We need the outer shell of a walking toy robot's fixed leg; one piece must serve left and right, 32,000 a year. From the leg's centreline, x points outward, y to the rear, z up from the floor.

- A 0.25 mm plate closes the back at x = -4.9 to -4.65. It hangs from a bridge at z = 50.3. Its lugs embrace the leg at y = ±13.5, with 4.3 mm gaps at z = 14.6 and 42.4.
- Foot: top face z = 7.8, 0.25 thick, slots 0.5 x 3.4 at x = 4.8, y = ±5.
- Motor plate: 0.6 thick, outer face x = -8.4, slots 4.4 high at y = ±13.5, z = 59. It is this wide only above z = 53.5.
- The torso's opening has corners (5.05, ±7.9) and (0.1, ±13.65).
- Inside, a strip swings within x ±0.4, y ±5; a pin reaches x = 2.2.
- The winding key needs everything above z = 68.

The foot takes 10 N sideways at the floor, in a child's hands.

The side push decides the top of this leg. If it stopped at the bridge, only thin sheet would resist 10 N on a 50 mm lever. So I run it up to z = 66 and let both edges reach inward as ears that stand on the motor plate. A 4 mm tab on each ear goes through the plate and folds behind it. Together they pull 10 x 50.3 / 8.7 = 58 N, which is a lot for folded 0.25 mm sheet and needs a test.

The rest is a channel of 0.25 mm DC01, painted flat, blanked and bent. Its outer face is about 15 mm wide between bevels that follow the torso's opening, and the bends have 1 mm inside radius. Four tabs 3.7 mm wide pass through the gaps between the lugs and fold behind the inner plate. Two 3 mm tabs go down through the foot and fold outward. Front and rear are symmetrical, so turning the piece round gives the other leg.

The part in CadQuery (millimetres):

```python
"""Leg. A channel. Inside the torso both its edges run on as ears, which are tabbed to the motor and brace the hip."""

import cadquery as cq

TIN = 0.25
FOLD = 0.15  # inside radius of a tab folded by hand
BEND = 0.5  # inside radius of a bend made in a die
LEG_IN, LEG_OUT, LEG_HALF = 10.4, 20.2, 13.5  # inner and outer face, half the depth
LEG_X = (LEG_IN + LEG_OUT) / 2
LEG_FACE_HALF = 7.8  # half the outer face, between the bevels
LEG_TOP, LEG_EAR_Z, LEG_TIE_Z, LEG_TIE_W, LEG_TIE_L = 66, 53.5, 59, 4, 2.4  # inside the torso each leg is tabbed to the motor
LEG_TAB_Z, LEG_TAB_W, LEG_TAB_L = (14.6, 42.4), 3.7, 3
FOOT_H = 7.8
ANKLE_TAB_Y, ANKLE_TAB_W, ANKLE_TAB_L = 5, 3, 1.9
FRAME_T = 0.6
FRAME_IN = 6.3


def strip(points, width, thick=TIN, radius=FOLD):
    """A strip along that middle line, bent to the left at each point with that inside radius; its width is centred on XY."""
    points = [cq.Vector(*p) for p in points]
    normals = [cq.Vector(0, 0, 1).cross((b - a).normalized()) for a, b in zip(points, points[1:])]
    mitres = [(m + n) * (1 / (1 + m.dot(n))) for m, n in zip(normals, normals[1:])]
    shifts = [n * (thick / 2) for n in [normals[0]] + mitres + [normals[-1]]]
    inner = [p + s for p, s in zip(points, shifts)]
    outer = [p - s for p, s in zip(points, shifts)]

    body = cq.Workplane("XY").polyline(inner + outer[::-1]).close().extrude(width / 2, both=True)
    for corners, r in ((inner[1:-1], radius), (outer[1:-1], radius + thick)):
        for corner in corners:
            body = body.edges(cq.selectors.NearestToPointSelector(corner.toTuple())).fillet(r)
    return body


def tip_radius(points, width, thick, radius):
    return min(0.45 * width, 0.8 * ((cq.Vector(*points[-1]) - cq.Vector(*points[-2])).Length - radius - thick))


def tab(points, width, thick=TIN, radius=FOLD):
    """A tab with a rounded tip, bent in the XY plane and as wide as given along Z."""
    end = cq.Vector(*points[-1]).toTuple()
    return (
        strip(points, width, thick, radius)
        .faces(cq.selectors.NearestToPointSelector(end))
        .edges("not |Z")
        .fillet(tip_radius(points, width, thick, radius))
    )


def leg_section():
    """Middle line of the channel, x from the leg's centre; its edges stop 0.3 short of the inner plate, clear of the bends of its lugs."""
    edge, face, half = LEG_IN - LEG_X + TIN + 0.3, LEG_OUT - LEG_X - TIN / 2, LEG_HALF - TIN / 2
    side = [(edge, -half), (0, -half), (face, -LEG_FACE_HALF)]
    return side + [(x, -y) for x, y in reversed(side)]


def leg_tab():
    x, y = LEG_IN - LEG_X - TIN / 2, LEG_HALF - TIN / 2
    return [(x + 1.5, y), (x, y), (x, y - LEG_TAB_L)]


def ankle_tab():
    """Down through the foot's top, and outward under it; x from the leg's centre, y up from the floor."""
    x, y = LEG_OUT - LEG_X - TIN / 2, FOOT_H - 1.5 * TIN
    return [(x, FOOT_H + 1), (x, y), (x + ANKLE_TAB_L, y)]


LEG_EAR_X = FRAME_IN + FRAME_T - LEG_X  # the ears stand on the motor's plate


def leg_tie():
    """From an ear through the motor's plate, and inward behind it."""
    x, y = LEG_EAR_X - FRAME_T - TIN / 2, LEG_HALF - TIN / 2
    return [(LEG_EAR_X + 1, y), (x, y), (x, y - LEG_TIE_L)]


edge = leg_section()[0][0]
leg = strip(leg_section(), LEG_TOP - FOOT_H, radius=2 * BEND).translate((0, 0, (LEG_TOP + FOOT_H) / 2))

for side in (1, -1):
    ear = cq.Workplane("XY", origin=(LEG_EAR_X, side * (LEG_HALF - TIN / 2), LEG_EAR_Z)).box(
        edge - LEG_EAR_X, TIN, LEG_TOP - LEG_EAR_Z, centered=(False, True, False)
    )
    leg = leg.union(ear)

tie = tab(leg_tie(), LEG_TIE_W).translate((0, 0, LEG_TIE_Z))
leg = leg.union(tie).union(tie.mirror("XZ"))

for z in LEG_TAB_Z:
    lug = tab(leg_tab(), LEG_TAB_W).translate((0, 0, z))
    leg = leg.union(lug).union(lug.mirror("XZ"))

ankle = tab(ankle_tab(), ANKLE_TAB_W).rotate((0, 0, 0), (1, 0, 0), 90)
for y in (-ANKLE_TAB_Y, ANKLE_TAB_Y):
    leg = leg.union(ankle.translate((0, y, 0)))

result = leg
```
